- Swings a breaker's moving contact and shows when it is open.
- Datum: pivot (a fixed 2 mm steel pin), contacts just touching; x forward, y up, z toward the cover. Turns 13.6° clockwise to open, onto a ledge at (11.5, −3), and 10° anticlockwise to load the contact.
- On the same axis: contact, hole 4.15, z ±0.9; trip lever, bore 4.2, z 1.0 to 5.6. The carrier stops both at their lower edges, at (−12.5, −2.2).
- Contact spring: 4.2 outside, 25 N, at x −8.5, from y 2.2 up to 10.0. A braid crosses above z 2.9.
- Latch: from z 2.9 up, on a 2 mm pin at (9.1, 3.2), z −3.5 to 6.5, grooved over its lower half; 35 N. Under it a 1.4 mm peg, 3 mm from the pin, reaches down to z 1.4. The carrier stops the peg at both ends of a 65° swing, clockwise from −58°.
- Opening spring: 2.9 inside, 16 N, foot at (4.2, 3.8), z −3.5.
- Trip spring pushes up at (−5, 3.5).
- Window: y 4.1 to 6.1, z 2.5 to 5.1, in a wall from x 14.9. Show colour only when open.
- Warm, beside live metal. 2,000,000 a year.

Everything hangs on one 2 mm plate at z −4.5 to −2.5, so contact, lever and latch all drop on from the cover's side. Glass-filled, flame-retardant PBT gives stiffness when warm; moulding forms all the seats at once.

- **Sleeve:** 4 mm outside with a 2.2 mm bore. It carries contact and lever, and turns on the pin.
- **Twist:** the contact spring pushes 3.5 mm beside the plate's middle, 25 x 3.5 = 88 N mm. A pad thickens the plate to 3.2 mm on both sides of the spring; under the spring it stays 2 mm. A deep web runs to the latch's pin.
- **Spring seat:** 1.4 mm thick, with a 2.6 mm bevel where the braid passes.
- **Latch pin:** a 1.98 mm hole holds it over 6.3 mm, and the pin's grooves grip in the lowest 5 mm.
- **Opening spring:** a 1.8 mm tang enters it.
- **Flag:** an 11° piece of a ring, 13.4 to 14.5 mm from the axis. It fills the window when open and stands above it when closed.

CAD program (CadQuery, mm):

```python
"""Carrier. Carries contact, latch and trip lever, and the green flag that fills the window only while the contacts are open."""

from math import acos, atan2, cos, degrees, hypot, radians, sin, tan
import cadquery as cq


def polar(radius, angle, about=(0, 0)):
    return about[0] + radius * cos(radians(angle)), about[1] + radius * sin(radians(angle))


def turned(point, angle, about=(0, 0)):
    return polar(hypot(*point), bearing((0, 0), point) + angle, about)


def bearing(a, b):
    return degrees(atan2(b[1] - a[1], b[0] - a[0]))


def span(a, b):
    return hypot(b[0] - a[0], b[1] - a[1])


def corner(a, b, opposite):
    """The angle between sides a and b of a triangle."""
    return degrees(acos((a * a + b * b - opposite**2) / (2 * a * b)))


HALF = 8.9
WALL = 1.3
DRAFT = 0.6
RUN = 0.1  # play a side in the moulded bearings
FLOOR = HALF - WALL
HUB = (60.5, -8.5)
SWING = 42
PIVOT = (48.5, 6)
PIN_D = 2
LATCH_PIN_Z = -3.5
SLEEVE_D = 4
CRANK, PAST_CENTRE, LINK_ARM, LINK_ANGLE = 4.5, 15, 8, -3  # 35 N in the link; at the grip it takes 8 N to switch on and 5 N to switch off
OVERTRAVEL = 10  # what play and the give of the warm mouldings leave of these degrees is the contacts' wipe
RESET = 13  # at OFF the link draws the latch so many degrees back from the catch: 1.4, of which play takes 0.8
LATCH_ARM, LATCH_ANGLE = 3.8, 73  # the link pushes 1.1 beside the latch's pin: enough to turn it dry, and the catch takes a sixth of its force
LINK_EYE = polar(LINK_ARM, LINK_ANGLE)
LATCH_PIN = polar(LATCH_ARM, LATCH_ANGLE, LINK_EYE)
EYE_RESET = polar(-LATCH_ARM, LATCH_ANGLE + RESET, LATCH_PIN)
LINK_ON = turned(LINK_EYE, OVERTRAVEL, PIVOT)
CRANK_ANGLE = bearing(HUB, LINK_ON) + PAST_CENTRE - SWING  # from the grip
LINK_L = span(polar(CRANK, CRANK_ANGLE + SWING, HUB), LINK_ON)
CRANK_OFF = polar(CRANK, CRANK_ANGLE - SWING, HUB)
OPEN = bearing((0, 0), EYE_RESET) - bearing(PIVOT, CRANK_OFF) - corner(hypot(*EYE_RESET), span(PIVOT, CRANK_OFF), LINK_L)  # 14 degrees: a gap of 5.8
PEG_ARM, PEG_ANGLE, PEG_R = 3, -58, 0.7  # a peg under the latch ends its swing between two posts of the carrier


def latch_angle(handle):
    """How far the freed latch has swung when the carrier is open and the handle stands so far from OFF."""
    pin, crank = turned(LATCH_PIN, -OPEN, PIVOT), polar(CRANK, CRANK_ANGLE - SWING + handle, HUB)
    return round(bearing(pin, LINK_OFF) - bearing(pin, crank) + corner(span(pin, LINK_OFF), span(pin, crank), LINK_L), 1)


LINK_OFF = turned(EYE_RESET, -OPEN, PIVOT)
LATCH_SWING = max(latch_angle(a) for a in range(2 * SWING))  # a degree more than with the handle at ON, as the tripped handle falls back through dead centre
CARRIER_Z = (-4.5, -2.5)
LEVER_Z = (2.5, 4.7)
LATCH_Z = (2.9, 5.1)
HUB_Z = (-4.9, 5.6)
FLAG_R = (13.4, 14.5)
FLAG_TOP = 5.3
FLAG_ANGLES = (14.5 + OPEN, 25.5 + OPEN)
CONTACT_T, CONTACT_EDGE, SPRING_X, SEAT_TOP = 1.8, 2.2, -8.5, 11.4
CONTACT_EYE = 3.6
STOP = (-14, -4, -11.3, 0.02 - CONTACT_EDGE)  # the carrier's stop for contact and trip lever
REST = (11.5, -3)  # where the open carrier lies on the base, from the pivot
OPENER = (5, 2.7)
CONTACT_SPRING = (0.7, 4.2, 5, 9.4, 7.8)
TRIP_SPRING = (0.4, 3.3, 0.45, 2.5, 8.8, 6.5)
SEAT_H = 2.2
SEAT_BEVEL = 2.6


def outline(points):
    """A flat face through corners (x, y) or (x, y, radius)."""
    corners = [p[:2] for p in points]
    sketch = cq.Sketch().polygon([*corners, corners[0]])
    for x, y, radius in (p for p in points if len(p) == 3):
        sketch = sketch.vertices(cq.selectors.NearestToPointSelector((x, y, 0))).fillet(radius).reset()
    return sketch


def block(x0, y0, x1, y1):
    return outline([(x0, y0), (x1, y0), (x1, y1), (x0, y1)])


def rise(z0, z1, sketch, draft=DRAFT):
    """Extrudes the sketch from z0 to z1, narrowing by the draft."""
    return cq.Workplane("XY", origin=(0, 0, z0)).placeSketch(sketch).extrude(z1 - z0, taper=draft)


def rod(z0, z1, centre, radius, draft=DRAFT):
    """A round post from z0 to z1, narrowing by the draft."""
    return cq.Workplane("XY", origin=(0, 0, z0)).moveTo(*centre).circle(radius).extrude(z1 - z0, taper=draft)


def spread(z0, z1):
    """How far the draft moves a wall between z0 and z1."""
    return abs(z1 - z0) * tan(radians(DRAFT))


low, high = CARRIER_Z
bottom = -6.4
seat = CONTACT_EDGE + CONTACT_SPRING[4]
x, y = OPENER
tang = [turned(p, OPEN) for p in ((x + 2.3, y), (x + 0.9, y), (x + 0.9, y + 1.5), (x - 0.9, y + 1.5), (x - 0.9, y), (x - 2.3, y))]
left, right = SPRING_X - 2.2, SPRING_X + 2.2
plate = outline([STOP[:2], (2.5, STOP[1], 3), turned((6, REST[1]), OPEN), turned(REST, OPEN), polar(FLAG_R[1] - 0.5, FLAG_ANGLES[0] - 1), polar(FLAG_R[1] - 0.5, FLAG_ANGLES[1]),
                 polar(2, 110, LATCH_PIN), *tang, (-2.5, 4, 1), (-2.5, 5.5), (right + 1.2, SEAT_TOP), (left - 1.2, SEAT_TOP), (left - 1.2, 3), (STOP[0], 0)])
web = outline([(0, -2.4), (7, -0.8), (10.2, 1.4, 1), LATCH_PIN, (7, 3.4), (0, 2)])

carrier = rise(low, high, plate, draft=0).union(rod(low, high, LATCH_PIN, 2.2, draft=0))

# A pad toward the spring's seat, a deep web toward the latch's pin and a ring behind the hub keep the plate from twisting
pad = (
    rise(high, -1.3, plate, draft=0)
    .intersect(rise(high, -1.3, block(STOP[0], STOP[1], 0, SEAT_TOP), draft=0))
    .cut(rise(high, -1.3, block(left, CONTACT_EDGE - 0.4, right, seat), draft=0))
)
carrier = (
    carrier.union(pad)
    .union(rod(high, -CONTACT_T / 2 - 0.1, (0, 0), 3.3, draft=0))
    .union(rise(high, -CONTACT_T / 2 - 0.1, web, draft=0))
    .union(rise(high, 1.1, web).cut(rod(high, 1.1, (0, 0), CONTACT_EYE + 0.4, draft=-DRAFT)))
)

# The ring follows the plate's lower edge and the notch beside the tang
edge = outline([STOP[:2], (2.5, STOP[1], 3), turned((6, REST[1]), OPEN), (7, SEAT_TOP), (STOP[0], SEAT_TOP)])
wider = spread(low, bottom)
notch_wire = (
    cq.Workplane("XY")
    .polyline([(-2.5, 4), tang[-1], tang[0], (7, SEAT_TOP), (-2.5, SEAT_TOP)])
    .close()
    .offset2D(wider, "intersection")
    .val()
)
notch = cq.Sketch().face(notch_wire).vertices(cq.selectors.NearestToPointSelector((-2.5, 4, 0))).fillet(1 + wider).reset()
ring = (
    rod(low, bottom, (0, 0), 4.6)
    .intersect(rise(low, bottom, edge))
    .cut(rise(bottom, low, notch))
    .union(rise(low, bottom, web))
    .cut(rod(low, bottom, (0, 0), 2.8, draft=-DRAFT))
)
carrier = carrier.union(ring)

flag = (
    rise(low, FLAG_TOP, outline([(0, 0), *[polar(20, a) for a in FLAG_ANGLES]]))
    .intersect(rod(low, FLAG_TOP, (0, 0), FLAG_R[1]))
    .cut(rod(low, FLAG_TOP, (0, 0), FLAG_R[0], draft=-DRAFT))
)
carrier = (
    carrier.union(flag)
    .union(rod(low, HUB_Z[0], (0, 0), 3.3, draft=0))
    .union(rod(high, HUB_Z[1], (0, 0), SLEEVE_D / 2, draft=0))
    .union(rod(high, LATCH_Z[0] - 0.1, LATCH_PIN, 2.2))
)

apart = corner(PEG_ARM, PEG_ARM, 2 * PEG_R)
for a in (PEG_ANGLE + apart, PEG_ANGLE - LATCH_SWING - apart):
    post = (
        cq.Workplane("XY", origin=(0, 0, low))
        .pushPoints([polar(PEG_ARM - 0.8, a, LATCH_PIN)])
        .slot2D(1.6 + 2 * PEG_R, 2 * PEG_R, a)
        .extrude(LATCH_Z[0] - 0.1 - low, taper=DRAFT)
    )
    carrier = carrier.union(post)

# The spring's seat, open toward the spring
wider = spread(high, SEAT_H)
spring_seat = rise(high, SEAT_H, block(left - 1.2, 7.5, right + 1.2, SEAT_TOP)).cut(
    rise(SEAT_H, high, block(left - wider, 5, right + wider, seat + wider))
)
bevel = cq.Workplane("XZ", origin=(left - 1.2, seat, SEAT_H)).polygon(4, 2 * SEAT_BEVEL).extrude(3, both=True)
carrier = carrier.union(spring_seat).cut(bevel)

carrier = (
    carrier.union(rise(high, LEVER_Z[1], block(*STOP)))
    .union(rod(high, FLOOR - 0.25, (-5, TRIP_SPRING[1] + TRIP_SPRING[0] / 2 + 0.92), 1))  # trip spring's post
    .cut(rod(HUB_Z[0], HUB_Z[1], (0, 0), PIN_D / 2 + RUN, draft=0))
    .cut(rod(LATCH_PIN_Z, LATCH_Z[0], LATCH_PIN, PIN_D / 2 - 0.01, draft=0))
)

result = carrier
```
